On the left of a toy launcher, a gear train runs outside the casing and needs a lid that also steadies its pins. Heights count from the launcher's middle plane, x and y from the gun's tilt axis. The casing's face lies at 10.4, with screw bosses ending at 15.4 at (−36, 15.4) and (5.6, −6.8). Steel pins of 2 mm end at 18.4: at (0.3, 5.7) for a gear 17.2 across reaching to 17.2, at (−11.2, 7.9) for one 19.7 across whose moulded-on gate mark faces the lid at 16.8, at (−20, 0.8) for one 18.7 across ending at 13.9, and at (−31.7, 11.6) for a pawl reaching to 17.2, whose loose spring lies at y 15.6 from x −30.8 to −25.2 and reaches to 13.4. The motor's shaft reaches 18.1 at (−1.5, −4.6). The gun's shell leaves room to 19.3. A bead hopper passes over the lid, lowest at x −2.5, where it is 16.3 up at the casing's face; from there it rises by 36° toward the gun's tail (−x) and by 7° toward the muzzle. It carries only gear forces, stall included. Annual need 100,000.

Gears on pins held at one end only would lean under load, so the cover holds the free ends. It is an ABS moulding with 1.2 mm walls, parted at its rim on the casing, and tops out at 18.5, inside the shell.

Three holes of 2.05 mm fit the gears' pins and locate the cover. The pawl's pin gets a slot with 0.5 mm of room, because a fourth close hole would fight the other three. The motor's shaft passes a 2.8 mm hole without touching.

The outline is two raised plates, whose upper edge steps down from y 19.4 over the larger gear to 15.9 under the hopper's lowest point. This lets the hopper pass while the larger gear, reaching y 17.7, stays covered.

Inside, a 3.2 mm boss ends at 16.9 and takes the second gear's thrust on a small ring, so its gate mark doesn't rub. Two slim posts keep the last gear from wandering, with 0.2 mm of play, and the pawl's spring in its pocket. The screw heads are sunk.

CAD program (build123d, mm):

```python
"""Gear cover. It is drawn with its heights along +z, and mirrored at the end to the launcher's left, where z is negative."""

import math
from functools import cache
from build123d import *

def polar(radius, angle, centre=(0, 0)):
    return centre[0] + radius * math.cos(math.radians(angle)), centre[1] + radius * math.sin(math.radians(angle))


WALL = 1.2
DRAFT, HIDDEN_DRAFT = math.tan(math.radians(1)), math.tan(math.radians(0.7))
CORNER_R = WALL / 2
PLAY = 0.2  # running clearance of moulded fits
CLEAR_D = 2.5
RECESS_D = 4.8
PIN_D = 2.0
MOTOR_SHAFT_D = 2
MODULE = 0.5
PINION_TEETH = 9
LAUNCHER_TEETH = (33, 38, 36)
WHEEL_WIDE = 2.5
GEAR_BOSS = 0.4
GEAR_L = 6.6
THRUST_BOSS_D = 3.2
GEAR_START = 1.5
CASING_HALF = 10.4
CASING_WALL = 1.2
CASING_FLOOR = CASING_HALF - 1.3  # the inside of the casing's wall, on which the motor's face lies
GEAR_COVER_SCREWS = [(-36, 15.4), (5.6, -6.8)]
GEAR_COVER_SEAT = 16.6
PAWL_SLOT = 0.5  # the cover is located by the gears' pins; the pawl's pin has so much room toward them
GEAR_COVER = [  # two plates; their upper edge steps down toward the front, under the hopper's lowest point
    [(14.9, [(-39.6, 13), (-33.5, 2.4), (-28, -7.1), (-22.5, -10.1), (7.4, -10.5), (9.7, -8), (10.7, 7), (8.3, 13), (3.5, 15.8), (-37, 15.8)]),
     (18.5, [(-39.4, 13.1), (-34, 6.5), (-21, -1.8), (3, -10.3), (7.3, -10.3), (9.5, -7.9), (10.5, 7), (8.2, 12.9), (3.4, 15.7), (-36.9, 15.7)])],
    [(18.4, [(-39.8, 12.9), (-30, 7), (-3, 7), (-2.4, 15.3), (-7.6, 19.3), (-37.5, 19.3), (-39.8, 16.8)])]]
SECTOR_WHEEL_Z = -CASING_HALF - 0.6
SECTOR_AT = (-20, 0.8)
GUN_MOTOR_AT = (-1.5, -4.6)
FIRST_GEAR_ANGLE = 80  # seen from the motor
LAUNCHER_SPANS = [MODULE * (PINION_TEETH + teeth) / 2 for teeth in LAUNCHER_TEETH]
PAWL_AT = (-31.7, 11.6)
PAWL_TAIL = 4


def inset(outline, by):
    """An outline with its edges moved inward, all alike or each by its own amount."""
    count = len(outline)
    by = by if isinstance(by, (list, tuple)) else [by] * count
    edges = list(zip(outline, [*outline[1:], outline[0]]))
    turn = math.copysign(1, sum(a[0] * b[1] - b[0] * a[1] for a, b in edges))
    lines = []
    for (a, b), step in zip(edges, by):
        nx, ny = turn * (a[1] - b[1]) / math.dist(a, b), turn * (b[0] - a[0]) / math.dist(a, b)
        lines.append((nx, ny, nx * a[0] + ny * a[1] + step))
    return [((c * e - b * f) / (a * e - b * d), (a * f - c * d) / (a * e - b * d))
            for (a, b, c), (d, e, f) in zip([lines[-1], *lines[:-1]], lines)]


def faceted(*rings):
    """A loft with flat facets through rings of corners."""
    faces = [Face(Wire.make_polygon(ring)) for ring in (rings[0], rings[-1])]
    for low, high in zip(rings, rings[1:]):
        faces += [Face(Wire.make_polygon([low[k - 1], low[k], high[k], high[k - 1]])) for k in range(len(low))]
    return Solid(Shell(faces)).fix()


def pad(outline, *levels):
    """An outline extruded along z with bevels: each level is (z, inset)."""
    return faceted(*[[(x, y, z) for x, y in inset(outline, by)] for z, by in levels])


def creases(shape, hollow=True, least=50):
    """The edges at which a shape's faces turn by more than so many degrees: its inside corners, or its outside ones."""
    sides = {}
    for face in shape.faces():
        for edge in face.edges():
            sides.setdefault(edge, []).append(face.normal_at(edge @ 0.5))
    pairs = [(edge, *normals) for edge, normals in sides.items() if len(normals) == 2]
    return ShapeList(edge for edge, one, other in pairs if one.get_angle(other) > least and (one.cross(edge % 0.5).dot(other) > 0) == hollow)


def at(solid, spot):
    return solid.moved(Location(spot))


def rect(x0, x1, y0, y1):
    return [(x0, y0), (x1, y0), (x1, y1), (x0, y1)]


def block(x0, x1, y0, y1, z0, z1):
    return pad(rect(x0, x1, y0, y1), (z0, 0), (z1, 0))


def turned(*profile):
    """A profile of (radius, z) revolved about z."""
    return Solid.revolve(Face(Wire.make_polygon([(r, 0, z) for r, z in profile])), 360, Axis.Z)


def rod(d, z0, z1):
    return turned((0, z0), (d / 2, z0), (d / 2, z1), (0, z1))


def post(d, root, tip):
    """A boss or core pin, d across at its tip, with draft."""
    return turned((0, root), (d / 2 + abs(tip - root) * HIDDEN_DRAFT, root), (d / 2, tip), (0, tip))


@cache
def facet_planes(corners):
    planes = {}
    for face in ConvexPolyhedron(corners, mode=Mode.PRIVATE).faces():
        normal = face.normal_at()
        planes[tuple(round(v, 4) + 0 for v in normal)] = normal, face.center()
    return list(planes.values())


def armour(corners, by=0.0):
    """The faceted loft round some corners; with by, every facet is moved inward, which gives the room inside a shell."""
    planes = [(normal, spot - normal * by) for normal, spot in facet_planes(tuple(corners))]
    faces = []
    for own, centre in planes:
        ring = [Plane(centre, z_dir=own).from_local_coords(p) for p in rect(-400, 400, -400, 400)]
        for normal, spot in planes:
            out = [(p - spot).dot(normal) - (normal is own) for p in ring]
            ring = [q for k, p in enumerate(ring) for q in
                    [p + (ring[k - 1] - p) * (out[k] / (out[k] - out[k - 1])) for _ in range((out[k] > 0) != (out[k - 1] > 0))] + [p] * (out[k] <= 0)]
        ring = [p for k, p in enumerate(ring) if (p - ring[k - 1]).length > 1e-6]
        if len(ring) > 2:
            faces.append(Face(Wire.make_polygon(ring)))
    return Solid(Shell(faces)).fix()


def room_within(corners, thick):
    """The room inside a faceted shell that is open downward, with a radius on each hard edge."""
    room = plain = armour(corners, thick)
    for edge in creases(plain, hollow=False, least=42):
        if (edge @ 0.5).Z > plain.bounding_box().min.Z + 0.1:
            one, other = (face.normal_at() for face in plain.faces() if edge in face.edges())
            out, run = (one + other).normalized(), edge % 0
            corner = edge @ 0 - run * 5
            start, middle, end = (corner + (way - out / out.dot(one)) * CORNER_R for way in (one, out, other))
            outline = [Edge.make_three_point_arc(start, middle, end), *Wire.make_polygon([end, end + other, corner + out * 2, start + one, start], close=False).edges()]
            room = room.cut(Solid.extrude(Face(Wire(outline)), run * (edge.length + 10))).solids().sort_by(SortBy.VOLUME)[-1]
    return room


def half_shell(*rings):
    """The corners of a moulded half: outlines at their heights above the parting, drafted down past it."""
    high, first = rings[0]
    return [(x, y, -3) for x, y in inset(first, -(high + 3) * DRAFT)] + [(x, y, z) for z, outline in rings for x, y in outline]


def united(solids):
    first, *rest = solids
    return Compound(first.fuse(*rest).solids()) if rest else first


def launcher_centres():
    """Motor, first gear, second gear and sector."""
    first = polar(LAUNCHER_SPANS[0], FIRST_GEAR_ANGLE, GUN_MOTOR_AT)
    apart, (_, ahead, behind) = math.dist(first, SECTOR_AT), LAUNCHER_SPANS
    turn = math.atan2(first[1] - SECTOR_AT[1], first[0] - SECTOR_AT[0]) + math.acos((apart ** 2 + behind ** 2 - ahead ** 2) / (2 * apart * behind))
    return [GUN_MOTOR_AT, first, polar(behind, math.degrees(turn), SECTOR_AT), SECTOR_AT]


def gear_cover_plates(by=0.0, form=armour):
    return united([form(half_shell(*rings), by) for rings in GEAR_COVER])


@cache
def gear_cover_skin():
    with BuildPart() as skin:
        add(gear_cover_plates())
        add([at(post(RECESS_D - 0.2, 19, GEAR_COVER_SEAT), spot) for spot in GEAR_COVER_SCREWS], mode=Mode.SUBTRACT)
    return skin.part


centres, spring = launcher_centres(), (PAWL_AT[0] + 4.4, PAWL_AT[1] + PAWL_TAIL)
with BuildPart() as cover:
    add(gear_cover_skin())
    add([gear_cover_plates(CASING_WALL, room_within), block(-50, 20, -20, 30, -5, CASING_HALF)], mode=Mode.SUBTRACT)
    fittings = [at(post(RECESS_D + 1.8, 18, GEAR_COVER_SEAT - CASING_WALL), spot) for spot in GEAR_COVER_SCREWS]
    fittings += [at(post(2.2, 18, WHEEL_WIDE + GEAR_BOSS + PLAY - SECTOR_WHEEL_Z), polar(2.2, 205, SECTOR_AT)), at(post(2.2, 18, CASING_HALF + 3.2), spring)]  # they keep the sector and the pawl's spring in
    fittings.append(at(rod(THRUST_BOSS_D, CASING_FLOOR + GEAR_START + GEAR_L - GEAR_BOSS + PLAY / 2, 18), centres[2]))
    add(united(fittings).intersect(gear_cover_skin()))
    add([at(rod(PIN_D + 0.05, 15, 19), spot) for spot in centres[1:]] + [at(rod(MOTOR_SHAFT_D + 0.8, 15, 19), centres[0])], mode=Mode.SUBTRACT)
    with BuildSketch(Plane.XY.offset(15)), Locations(PAWL_AT):
        SlotCenterToCenter(PAWL_SLOT, PIN_D + 0.05, rotation=math.degrees(math.atan2(centres[1][1] - PAWL_AT[1], centres[1][0] - PAWL_AT[0])))
    extrude(amount=4, mode=Mode.SUBTRACT)
    add([at(rod(CLEAR_D, 14, 19), spot) for spot in GEAR_COVER_SCREWS], mode=Mode.SUBTRACT)
    mirror(about=Plane.XY, mode=Mode.REPLACE)

result = cover.part
```
